- A short section of a drone's port wing, between the end rib and the first long panel. It is bonded to both.
- Datum: x aft from the nose, y to starboard from the middle, z up from the floor. It fills y −104 to −126.
- Outside it continues the wing's aerofoil: about 231 mm of chord from x 236, 13 % thick, with 3 % camber. The chord line lies at z 169 at the inboard end and rises 1.5° outboard.
- Two carbon tubes pass through along y, 16 mm at x 314, z 180 and 10 mm at x 394, z 176.5. They are guided by the neighbours, not here.
- Power and signal cables run outboard through it, mainly between x 330 and 380.
- A rotor on the wing's boom can twist this section by 8.2 N m.
- −20 to +35 °C, 120 a year.

Twist is what sizes the cuff. If its skin carries all 8.2 N m, the aerofoil's enclosed area of about 4,700 mm² gives 8,200 / (2 × 4,700 × 0.9) = 1.0 MPa in a 0.9 mm wall. Sintered PA12 takes that, and no mould is needed for the profile.

A rib 0.9 mm thick closes the inboard end. It keeps the profile true while the glue sets and gives the end rib a face to bond to. The outboard end stays open.

The rib has a window 56 mm long for the cables and smaller ones ahead and behind, which also let the powder out. The tubes pass through holes of 16.4 and 10.4 mm, 0.2 mm clear all round, so that the cuff doesn't fight the close seats beside it.

The part in CadQuery (millimetres):

```python
"""Left root cuff."""

from math import acos, copysign, cos, pi, radians, sqrt, tan
import cadquery as cq

OUT = cq.Vector(0, 1, 0)
FAR = 1200
SLIDE = 0.4
WING_Z, DIHEDRAL, CAMBER, EDGE = 169, 1.5, 0.03, 1.0
ROOT_Y, CUFF_Y, PANEL_Y = 89, 104, 126
JOINT_Y = 505  # a bonded joint fits the panels to the printer
INNER_ROWS = [(ROOT_Y, 236, 468, 0.13), (JOINT_Y, 236, 458, 0.12)]
RIB = 0.9
MAIN_JOINER, REAR_JOINER = (314, 180, 16, 378), (394, 176.5, 10, 246)  # x, z, diameter, half length
JOINER_END = 3
RIB_WINDOWS = [(274, 28, 13), (355, 56, 14), (410, 10, 5), (433, 12, 4)]  # x, length, height


def foil_point(row, u):
    """A point of an aerofoil (span, leading edge, trailing edge, thickness, camber, height); u runs from 1 at the
    upper trailing edge through 0 at the nose to -1."""
    span, lead, trail, thick, camber, height = row
    chord, f = trail - lead, 1 - cos(u * pi / 2)
    half = 5 * thick * chord * (0.2969 * sqrt(f) - 0.126 * f - 0.3516 * f ** 2 + 0.2843 * f ** 3 - 0.1036 * f ** 4)  # NACA four-digit
    mean = camber * chord * f * (1 - f) * (5.3 - 3 * f)
    return cq.Vector(lead + f * chord, span, height + mean + copysign(half + EDGE / 2 * f, u))


def foil_normal(row, u):
    return (foil_point(row, min(u + 0.01, 1)) - foil_point(row, max(u - 0.01, -1))).cross(OUT).normalized()


def foil_u(row, x):
    return acos(1 - (x - row[1]) / (row[2] - row[1])) * 2 / pi


def room_end(row, inset):
    """Where the room between two skins has narrowed to the trailing edge's thickness."""
    u = 1
    while inset and (foil_point(row, u) - foil_point(row, -u)).z < 2 * inset + EDGE:
        u -= 0.005
    return u


def foil(row, inset=0):
    end = room_end(row, inset)
    points = [foil_point(row, u) - foil_normal(row, u) * inset
              for u in (end * k / 12 for k in range(12, -13, -1))]
    skin = cq.Edge.makeSpline(points, parameters=list(range(len(points))))
    return cq.Wire.assembleEdges([skin, cq.Edge.makeLine(points[-1], points[0])])


def chord_z(y):
    return WING_Z + (y - CUFF_Y) * tan(radians(DIHEDRAL))


def wing_row(y):
    """The row at that span, on the straight line between its neighbours."""
    a, b = INNER_ROWS
    row = [p + (q - p) * (y - a[0]) / (b[0] - a[0]) for p, q in zip(a, b)]
    return (*row, CAMBER, chord_z(y))


def panel(spans, inset=0):
    return cq.Workplane(obj=cq.Solid.makeLoft([foil(wing_row(s), inset) for s in spans], True))


def wing_skin(x, y, side):
    row = wing_row(y)
    return foil_point(row, side * foil_u(row, x))


def wing_rib(y, thick=RIB):
    """A rib with windows for the cables and for the powder to leave by"""
    rib = cq.Workplane("XZ", origin=(0, y, 0)).rect(FAR, FAR)
    for x, length, height in RIB_WINDOWS:
        upper, lower = wing_skin(x, y, 1), wing_skin(x, y, -1)
        rib = (
            rib.pushPoints([(x, (upper + lower).z / 2)])
            .slot2D(length, min(height, round((upper - lower).z / 2)))
        )
    return rib.extrude(thick / 2, both=True)


def make_right_root_cuff():
    room = panel((CUFF_Y - 0.5, PANEL_Y + 1), RIB).cut(wing_rib(CUFF_Y, 2 * RIB))
    part = panel((CUFF_Y, PANEL_Y)).cut(room)
    for x, z, d, half in (MAIN_JOINER, REAR_JOINER):
        part = part.cut(
            cq.Workplane("XZ").center(x, z).circle((d + SLIDE) / 2).extrude(-(half + JOINER_END))
        )
    return part


result = make_right_root_cuff().mirror("XZ")
```
